A robot tows a cart by a rising pin. This part guides the pin and stops the cart's vee.

Datum: top of the bridge plate, on the pin's axis; z up.
- Bridge: 34.3 mm hole, 3 mm thick; four M4 screws on a 52 mm circle, one dead ahead.
- Guide sleeve: 22 mm outside, from z 20 to 40.5, pressed in from below; a felt ring, 20 × 2 mm, above it.
- Pin: 16 mm; 21 mm collar below the sleeve; 15 mm stroke.
- Solenoid: M24 × 1 nose, 5 mm long, entering from z −7.
- Sensor board, 44 × 20 mm: M2.5 screws at z 16, 8 mm either side, 17.5 mm behind the axis.
- Robot's cover: 36 mm hole from z 28.5 to 33.
- Cart: 24 mm socket boss, normally at z 57, may sink 13 mm; the vee reaches down to z 46.5.
- Load: 200 N sideways at z 66. 1,500 a year.

Sleeve, felt and solenoid must share one axis, so the body is turned from 6061 bar and black anodised.

A 34 mm spigot centres it in the bridge. The 62 mm flange carries the screws: 200 N at 66 mm is 13.2 Nm, about 250 N on a screw across the 52 mm circle.

Above the flange a 42 mm barrel gives room for the sensor board's flat. The two M2.5 holes are blind and don't reach the bore. The neck is 34 mm, so it passes the cover with 1 mm all round and meets the vee.

Inside, the 22 mm bore ends at a shoulder that stops the sleeve. The felt lies in a 20 mm pocket above, under a lip with a 17 mm hole. A 28 mm well, 9 mm deep, in the top lets the socket boss sink as asked and still leaves a 3 mm wall.

The model, in CadQuery:

```python
"""Dock housing. Here z runs up from the floor under the robot, so the brief's datum, the top of the bridge plate, lies at z 69.04; +X is ahead."""

import cadquery as cq

CLEAR_M4 = 4.5
PITCH = {2.5: 0.45, 3: 0.5, 4: 0.7, 6: 1, 8: 1.25}
PLATE = 3.04
BRACKET_TOP = 66
BRIDGE_TOP = BRACKET_TOP + PLATE
DOCK_FOOT, DOCK_FLANGE_Z, DOCK_SHOULDER_Z, DOCK_LIP_Z, DOCK_WELL_Z, DOCK_TOP = 62, 74, 96, 111.5, 113, 122
DOCK_D, DOCK_BARREL_D, DOCK_FLANGE_D, DOCK_BORE, DOCK_MOUTH, DOCK_WELL_D, DOCK_FLAT, DOCK_CHAMFER = 34, 42, 62, 22, 17, 28, 17.5, 1
DOCK_THREAD, DOCK_PITCH, DOCK_TAP, DOCK_DRILL = 24, 1, 8, 12
DOCK_SCREWS = [(26, 0), (0, 26), (-26, 0), (0, -26)]
WIPER_D = 20
WIPER_T = 2
SLEEVE_TOP = DOCK_LIP_Z - WIPER_T
HALL_Z = 85
HALL_HOLES = [(-8, 0), (8, 0)]
HALL_TAP = 4.5
HALL_DRILL = 6


def half_section(points):
    """A section of (radius, z) points, to be revolved about Z."""
    return cq.Workplane("XZ").polyline(points).close()


def blind_thread(z, way, d, tapped, drilled):
    """Section points of a blind tapped hole that opens at z and runs the given way, from its mouth to the drill's point."""
    core = (d - PITCH[d]) / 2
    return [(d / 2, z), (d / 2, z + way * tapped), (core, z + way * tapped), (core, z + way * drilled), (0, z + way * (drilled + 0.6 * core))]


def tapped_hole(d, tapped, drilled):
    """The same hole as a cutter that points to -Z."""
    return half_section([(0, 0), *blind_thread(0, -1, d, tapped, drilled)]).revolve(360, (0, 0, 0), (0, 1, 0))


DOCK_LOWER = [(DOCK_D / 2 - 0.5, DOCK_FOOT), (DOCK_D / 2, DOCK_FOOT + 0.5), (DOCK_D / 2, BRIDGE_TOP), (DOCK_FLANGE_D / 2, BRIDGE_TOP)]
DOCK_UPPER = [(DOCK_FLANGE_D / 2, DOCK_FLANGE_Z), (DOCK_BARREL_D / 2, DOCK_FLANGE_Z), (DOCK_BARREL_D / 2, DOCK_SHOULDER_Z), (DOCK_D / 2, DOCK_SHOULDER_Z), (DOCK_D / 2, DOCK_TOP - DOCK_CHAMFER), (DOCK_D / 2 - DOCK_CHAMFER, DOCK_TOP)]
DOCK_WELL = [(DOCK_WELL_D / 2 + 0.5, DOCK_TOP), (DOCK_WELL_D / 2, DOCK_TOP - 0.5), (DOCK_WELL_D / 2, DOCK_WELL_Z)]
DOCK_INSIDE = [(DOCK_MOUTH / 2, DOCK_LIP_Z), (WIPER_D / 2, DOCK_LIP_Z), (WIPER_D / 2, SLEEVE_TOP), (DOCK_BORE / 2, SLEEVE_TOP),
               (DOCK_BORE / 2, DOCK_FOOT + DOCK_DRILL + 0.5), ((DOCK_THREAD - DOCK_PITCH) / 2, DOCK_FOOT + DOCK_DRILL)]

hole = tapped_hole(2.5, HALL_TAP, HALL_DRILL).rotate((0, 0, 0), (0, 1, 0), -90)
seat = (  # seat of the sensor board
    cq.Workplane("XY", origin=(-DOCK_FLAT, 0, DOCK_FLANGE_Z))
    .box(10, DOCK_BARREL_D, DOCK_SHOULDER_Z - DOCK_FLANGE_Z, centered=(False, True, False))
    .translate((-10, 0, 0))
)
screws = (
    cq.Workplane("XY", origin=(0, 0, BRIDGE_TOP))
    .pushPoints(DOCK_SCREWS)
    .circle(CLEAR_M4 / 2)
    .extrude(DOCK_FLANGE_Z - BRIDGE_TOP)
)
p = (
    half_section([*DOCK_LOWER, *DOCK_UPPER, *DOCK_WELL, (DOCK_MOUTH / 2, DOCK_WELL_Z), *DOCK_INSIDE, ((DOCK_THREAD - DOCK_PITCH) / 2, DOCK_FOOT + DOCK_TAP),
                  (DOCK_THREAD / 2, DOCK_FOOT + DOCK_TAP), (DOCK_THREAD / 2, DOCK_FOOT)])
    .revolve(360, (0, 0, 0), (0, 1, 0))
    .cut(seat)
    .cut(screws)
)
for y, z in HALL_HOLES:
    p = p.cut(hole.translate((-DOCK_FLAT, y, HALL_Z + z)))

result = p
```
